- The pivot of a gripper's finger crank, fixed in the gripper's frame plate.
- Datum: the frame's top face, on the pivot's axis.
- Frame: aluminium, 3.5 mm thick, with a reamed 3.48 mm hole.
- On the frame lies a 1 mm washer. The crank's hub turns above it, from 1.1 to 8.9 mm, with a 3.54 mm bore and 8 mm outside.
- The crank must not lift off, nor bind.
- A circuit board begins 10 mm above the datum, its edge 4.3 mm from the axis.
- Below the frame 8 mm are free.
- Load: up to 200 N across the pivot at the middle of the crank, 5 mm above the datum, reversing as the gripper opens and closes. The crank swings through 57°.
- The pivot must not work loose.
- 400 a year.

A 200 N load 5 mm above the frame bends the pivot with 1 N m. On a 3.5 mm shank that is 1,000/4.2 = 240 MPa. Quenched and tempered 42CrMo4 yields only at some 900 MPa, but this load reverses, and at the edge of a press fit the steel endures about half of its usual 500 MPa. That is 250 MPa, so the shank has next to nothing in hand. Before the series, one is to be cycled two million times at 200 N both ways; if it cracks, the shank must grow to 4 mm, with the bores of frame, washer and crank, which brings 1,000/6.3 = 160 MPa. A thread at the frame would not survive: on its 1.8 mm relief the same moment makes over 1,700 MPa. So the full shank is pressed right through the plate, and the thread begins only below it. A sharp lower end would shave the 3.48 mm hole, whose grip rests on 0.02 mm of interference. So that end has a 0.2 mm chamfer: it enters the hole at 3.1 mm, and 3.3 mm of the plate's 3.5 mm still grip the shank.

That thread is M2.5 and takes a washer and nut, which only keep the pivot from creeping upward. Thread locker secures the nut.

From head to thread the shank measures 12.5 mm. The head then sits 9 mm above the frame and leaves the crank 0.2 mm of end play over the washer.

The head is 7.5 mm wide, which covers nearly all of the 8 mm hub and passes the circuit board's edge by 0.55 mm. At 1.2 mm high it has no depth for a hexagon, so it has a plain slot, 0.6 mm deep. The screw is turned from bar.

The part in FreeCAD (millimetres):

```python
"""Crank pivot screw. z = 0 is the underside of its head, 9 mm above the frame's top face."""

import FreeCAD as App
import Part
from FreeCAD import Vector

LEAD_IN = 0.3
PIVOT, PIVOT_HEAD, PIVOT_THREAD, PIVOT_RELIEF, PIVOT_LENGTHS, PIVOT_SLOT = 3.5, (7.5, 1.2), (2.5, 3.5), 1, (9, 11, 12.5), (1, 0.6)


def chamfered(profile):
    """A turned profile of (diameter, z) or (diameter, z, chamfer) as points (radius, 0, z)."""
    points, out = [Vector(p[0] / 2, 0, p[1]) for p in profile], []
    for k, (p, given) in enumerate(zip(points, profile)):
        beside = (points[k - 1], points[(k + 1) % len(points)])
        out += [p + (q - p).normalize() * given[2] for q in beside] if len(given) > 2 else [p]
    return out


def turned(profile):
    """The profile revolved about z."""
    points = chamfered(profile)
    face = Part.Face(Part.makePolygon(points + points[:1]))
    return face.revolve(Vector(0, 0, 0), Vector(0, 0, 1), 360)


def pivot_screw_profile(length):
    """The shank's lower end is chamfered, as it is pressed into the frame."""
    (head, high), (thread, threaded) = PIVOT_HEAD, PIVOT_THREAD
    return [(0, high), (head, high, 0.2), (head, 0), (PIVOT, 0), (PIVOT, -length, 0.2), (thread - 0.7, -length), (thread - 0.7, -length - PIVOT_RELIEF), (thread, -length - PIVOT_RELIEF), (thread, -length - threaded, LEAD_IN), (0, -length - threaded)]


length = PIVOT_LENGTHS[2]

screw = turned(pivot_screw_profile(length))
slot_length = PIVOT_HEAD[0] + 1
slot_width, slot_depth = PIVOT_SLOT
slot = Part.makeBox(slot_length, slot_width, slot_depth, Vector(-slot_length / 2, -slot_width / 2, PIVOT_HEAD[1] - slot_depth))

result = screw.cut(slot)
Part.show(result)
```
